- Right-hand part of a table's fixed top, 450 x 430 mm over all, joined to a left board 27 mm right of the middle.
- Datum: the top's middle, at its underside.
- Right leaf: 18 mm thick, turning about an axis 215 mm out and 3 mm up, as far as 1.9 degrees past level. Its cove has a radius of 10.7 mm, and its lip stands 0.5 mm from the axis. No gap wider than 1 mm may open between them at any angle.
- The leaf's free edges carry a 10 mm reed between two 4 mm beads; front and rear edges must match.
- Two hinges, 145 mm before and behind the middle: plates 32 wide, 1.6 thick, reaching 34 mm in; 6 mm barrels. Three 3.5 x 12 mm screws hold each to this board: two 12 mm in from the axis, 9 mm either side of the hinge's middle, and one 27 mm in on the middle.
- Four 4 mm screws come 13 mm up from the frame: 60 mm out at 137 forward and 160 back; 138 mm out at 88 forward and 112 back.
- 200 N on the whole top; heated rooms.
- Stock cutters only. 60 a year.

The leaf turns about a fixed axis, so the edge it meets must be round about that axis. A 10 mm quarter-round leaves 0.7 mm in the cove. Above it a 5 mm shoulder meets the lip, and 3 + 10 + 5 makes up the leaf's 18 mm. The round's lower corner is eased by 2 mm where the cove sweeps past.

The board is solid mahogany with its grain along the hinges, so the joint doesn't change length with the seasons. Three 8 mm dowels align the seam. Both boards are glued up oversize, then flattened and moulded as one panel, so surface and reeds run through without a step.

The reeds are plain arcs and 45 degree quirks, within reach of stock cutters from both faces. The hinge seats have round corners for the same reason, with a deeper patch where the leaf's plate rises past level. The frame screws' pilot holes are 14 mm deep and leave 4 mm above; the hinge screws' are 13 mm deep and leave 5 mm.

The model, in FreeCAD:

```python
"""Right top board."""

import FreeCAD as App
import Part
from FreeCAD import Vector
from math import cos, radians, sin, tan

TOP_T = 18
CASE_D = 390
POST = 46
TOP_RAIL_D = 70
APRON_T = 18
BACK_SET = 2
CLEAT_W = 30
FIT = 0.2
CORNER_R = 3.5  # of routed seats
TOP_D, SHOULDER_X, SEAM_X = 430, 215, 27
DOWEL_D = 8
DOWEL_HOLE = 21
DOWEL_YS = (-160, 0, 160)
RULE_R, PIN_Z = 10, 3
RULE_EASE = 2
HINGE_RELIEF = 0.6
BEAD, REED_R = 4, 4  # the reeded edge: a wide reed between two beads
QUIRK_ANGLE = 45  # the quirks are vees, and the beads lie one radius of the reed behind its crown
HINGE_Y, HINGE_W = 145, 32
HINGE_T = 1.6
SHORT_PLATE = 34
SHORT_HOLES = [(-12, -9), (-12, 9), (-27, 0)]
BARREL_SLOT, BARREL_DEPTH = (40, 7), 6.3
BACK_Y = CASE_D / 2 - BACK_SET - APRON_T / 2
SCREW_4 = (4.5, 8.4, 2.8, 14)
SCREW_35 = (3.9, 7, 2.5, 13)
FIXED_X = 60
SLOT_X = 138
SLOT_Y = 100
SCREW_EDGE = 12
KICKER_Y = (TOP_RAIL_D - POST) / 2
CLEAT_Y = BACK_Y - (APRON_T + CLEAT_W) / 2
RAIL_SCREW_Y = TOP_RAIL_D - SCREW_EDGE - CASE_D / 2
TOP_SCREWS = [(FIXED_X, RAIL_SCREW_Y), (FIXED_X, CLEAT_Y), (SLOT_X, KICKER_Y - SLOT_Y), (SLOT_X, KICKER_Y + SLOT_Y)]


def line(a, b):
    return Part.LineSegment(a, b).toShape()


def arc(a, b, c):
    return Part.Arc(a, b, c).toShape()


def screw_holes(screw, places):
    return [Part.makeCylinder(screw[2] / 2, screw[3], Vector(x, y, 0)) for x, y in places]


def hinge_seats(places, reach, depth):
    """The hinge plates' seats about the given places."""
    length, width = 2 * (reach + FIT), HINGE_W + 2 * FIT
    seats = []
    for x, y in places:
        seat = Part.makeBox(length, width, depth, Vector(x - length / 2, y - width / 2, 0))
        upright = [e for e in seat.Edges if abs(e.tangentAt(e.FirstParameter).z) > 0.9]
        seats.append(seat.makeFillet(CORNER_R, upright))
    return seats


def barrel_slot(x, y):
    length, width = BARREL_SLOT
    w = width / 2
    s = length / 2 - w
    outline = Part.Wire([
        line(Vector(x + w, y - s, 0), Vector(x + w, y + s, 0)),
        arc(Vector(x + w, y + s, 0), Vector(x, y + s + w, 0), Vector(x - w, y + s, 0)),
        line(Vector(x - w, y + s, 0), Vector(x - w, y - s, 0)),
        arc(Vector(x - w, y - s, 0), Vector(x, y - s - w, 0), Vector(x + w, y - s, 0)),
    ])
    return Part.Face(outline).extrude(Vector(0, 0, BARREL_DEPTH))


half = SHOULDER_X + RULE_R
pins = [(SHOULDER_X, y) for y in (-HINGE_Y, HINGE_Y)]
c = cos(radians(45))

# a quarter of the board's section, with the reeded edge
r = BEAD / 2
crown = TOP_D / 2
bead_y = crown - REED_R - r
quirk = radians(QUIRK_ANGLE)
p0 = Vector(SEAM_X, 0, 0)
p1 = Vector(SEAM_X, bead_y, 0)
p2 = Vector(SEAM_X, bead_y + r * sin(quirk), r + r * cos(quirk))
p3 = Vector(SEAM_X, bead_y + r * tan(quirk / 2), BEAD)
p4 = Vector(SEAM_X, crown - REED_R, BEAD)
p5 = Vector(SEAM_X, crown, BEAD + REED_R)
p6 = Vector(SEAM_X, crown, TOP_T / 2)
p7 = Vector(SEAM_X, 0, TOP_T / 2)
section = Part.Wire([
    line(p0, p1),
    arc(p1, Vector(SEAM_X, bead_y + r * cos(quirk / 2), r - r * sin(quirk / 2)), p2),
    line(p2, p3),
    line(p3, p4),
    arc(p4, Vector(SEAM_X, crown - REED_R * (1 - c), BEAD + REED_R * (1 - c)), p5),
    line(p5, p6),
    line(p6, p7),
    line(p7, p0),
])
board = Part.Face(section).extrude(Vector(half - SEAM_X, 0, 0))
board = board.fuse(board.mirror(Vector(0, 0, TOP_T / 2), Vector(0, 0, 1))).removeSplitter()
# the rear edge is like the front
board = board.fuse(board.mirror(Vector(0, 0, 0), Vector(0, 1, 0))).removeSplitter()

# rule joint: a quarter-round under a shoulder
q0 = Vector(half - RULE_EASE, -TOP_D, 0)
q1 = Vector(half, -TOP_D, RULE_EASE)
q2 = Vector(half, -TOP_D, PIN_Z)
q3 = Vector(SHOULDER_X, -TOP_D, PIN_Z + RULE_R)
q4 = Vector(SHOULDER_X, -TOP_D, TOP_T)
q5 = Vector(half + RULE_R, -TOP_D, TOP_T)
q6 = Vector(half + RULE_R, -TOP_D, 0)
outline = Part.Wire([
    # the cove sweeps past this edge
    arc(q0, Vector(half - RULE_EASE * (1 - c), -TOP_D, RULE_EASE * (1 - c)), q1),
    line(q1, q2),
    arc(q2, Vector(SHOULDER_X + RULE_R * c, -TOP_D, PIN_Z + RULE_R * c), q3),
    line(q3, q4),
    line(q4, q5),
    line(q5, q6),
    line(q6, q0),
])
rule = Part.Face(outline).extrude(Vector(0, 2 * TOP_D, 0))

barrels = [barrel_slot(x, y) for x, y in pins]

dowels = [
    Part.makeCylinder(DOWEL_D / 2, DOWEL_HOLE, Vector(SEAM_X, y, TOP_T / 2), Vector(1, 0, 0))
    for y in DOWEL_YS
]

result = board.cut(rule)
result = result.cut(hinge_seats(pins, SHORT_PLATE, HINGE_T))
# the leaf's plate rises here past level
result = result.cut(hinge_seats([(x + RULE_R, y) for x, y in pins], RULE_R, HINGE_T + HINGE_RELIEF))
result = result.cut(barrels)
result = result.cut(screw_holes(SCREW_35, [(px + x, py + y) for px, py in pins for x, y in SHORT_HOLES]))
result = result.cut(screw_holes(SCREW_4, TOP_SCREWS))
result = result.cut(dowels).removeSplitter()
Part.show(result)
```
